- Closes a centrifuge bucket against leaks and hangs it from the rotor.
- Datum: bucket axis, at the height of the cross pin; z up, x away from the rotor's axis.
- Bucket: rim at z = −24, 35 mm outside; seal bore 31 mm, 2 mm deep, its mouth chamfered 0.5 mm, so that the rim bears from 32 mm outward; then M30 × 1 down to z = −31.5.
- O-ring: 28 × 1.6 mm.
- Tube: 25.4 mm, its rim at z = −19.3.
- Cross pin: 3 mm, knurled to 3.1 mm, along y at x = 0.8.
- Key pin: 3 mm, same knurl, from x = −2 to 14 at z = −6.
- Hooks: 12.7 mm apart at the narrowest, underside at z = −5.9. To unhook, the bucket rises 2.5 mm; the rotor's underside is at z = −14.4.
- Load: 63 N on the pin; at 24,000 rpm its own weight, about 70 mm from the rotor's axis.
- Autoclaved at 121 °C. Quantity: 900 a year.

At speed the cap's weight presses it onto the bucket's rim. In 7075-T6, with its pins, it is about 21 g, which gives 0.021 × 0.071 × 2,513² = 9.4 kN, or 60 MPa on the rim. It is turned from bar; then the tab is milled and the pin holes reamed.

The disc matches the bucket's 35 mm. Its top at z = −17.4 leaves 3.0 mm to the rotor, enough for the 2.5 mm lift. Below it, a 28.6 mm neck carries the O-ring, which the 31 mm bore squeezes about 24%. The thread has 4.5 turns. A hollow 26 mm wide clears the tube's rim by 0.2 mm above.

A 15 mm post narrows in a cone to a tab 8 × 4.6 mm, which passes between the hooks. Both holes are 3.08 mm, a press fit for the knurls. The hollow's corner is expected to pass yield slightly on the first run, which a proof spin must check.

CAD program (CadQuery, mm):

```python
"""Cap."""

import cadquery as cq

PIN_OFFSET = 0.8  # outward of the bucket's axis, so that the bucket lies level when it seats
MOUTH_Z = -24
NECK_R = 17.5
CAP_THREAD = 30
GLAND_DEPTH = 2
THREAD_LEAD = 0.7
GLAND_Z = MOUTH_Z - GLAND_DEPTH
DISC_TOP, DISC_ROUND = -17.4, 0.5
POST_R, POST_FILLET, POST_TOP, POST_ROUND, CONE_TOP = 7.5, 1.5, -12, 3, -5
TAB_R, TAB_W, TAB_ROOT, TAB_TOP, TAB_ROUND, TAB_COVE = 4, 4.6, -6.5, 5, 3.5, 2.286
SKIRT_L, SKIRT_LEAD, HOLLOW_R, HOLLOW_TOP, HOLLOW_FILLET = 6.5, 0.8, 13, -19.1, 0.5  # the tube's rim stands in the hollow
PIN_HOLE = 3.08
KEY_Z = -6
KEY_L = 16
KEY_OUT = 14
CAP_NECK_R, CAP_END = CAP_THREAD / 2 - THREAD_LEAD, MOUTH_Z - SKIRT_L


def outline(*corners):
    """A closed face through corners (x, y) or (x, y, radius)."""
    wire = cq.Wire.makePolygon([cq.Vector(c[0], c[1], 0) for c in corners], close=True)
    for x, y, radius in (c for c in corners if len(c) == 3):
        corner = min(wire.Vertices(), key=lambda v: (v.Center() - cq.Vector(x, y, 0)).Length)
        wire = wire.fillet2D(radius, [corner])
    return cq.Sketch().face(wire)


def cap_section():
    thread = CAP_THREAD / 2
    return outline(
        (0, HOLLOW_TOP), (HOLLOW_R, HOLLOW_TOP, HOLLOW_FILLET), (HOLLOW_R, CAP_END + SKIRT_LEAD), (HOLLOW_R + SKIRT_LEAD, CAP_END),  # hollow
        (CAP_NECK_R, CAP_END), (thread, CAP_END + THREAD_LEAD), (thread, GLAND_Z), (CAP_NECK_R, GLAND_Z),  # skirt
        (CAP_NECK_R, MOUTH_Z), (NECK_R, MOUTH_Z), (NECK_R, DISC_TOP, DISC_ROUND),  # disc
        (POST_R, DISC_TOP, POST_FILLET), (POST_R, POST_TOP, POST_ROUND), (TAB_R, CONE_TOP), (TAB_R, TAB_TOP, TAB_ROUND), (0, TAB_TOP))


cap = cq.Workplane("XZ").placeSketch(cap_section()).revolve(360, (0, 0, 0), (0, 1, 0))

# two flats leave the tab
flats = (
    cq.Workplane("YZ")
    .pushPoints([(side * (TAB_W / 2 + POST_R), TAB_ROOT + POST_R) for side in (1, -1)])
    .box(2 * POST_R, 2 * POST_R, 2 * POST_R)
    .edges("|X")
    .fillet(TAB_COVE)
)
pin_hole = cq.Workplane("XZ", origin=(PIN_OFFSET, 0, 0)).circle(PIN_HOLE / 2).extrude(POST_R, both=True)
key_hole = cq.Workplane("YZ", origin=(KEY_OUT, 0, KEY_Z)).circle(PIN_HOLE / 2).extrude(-KEY_L)

result = cap.cut(flats).cut(pin_hole).cut(key_hole)
```
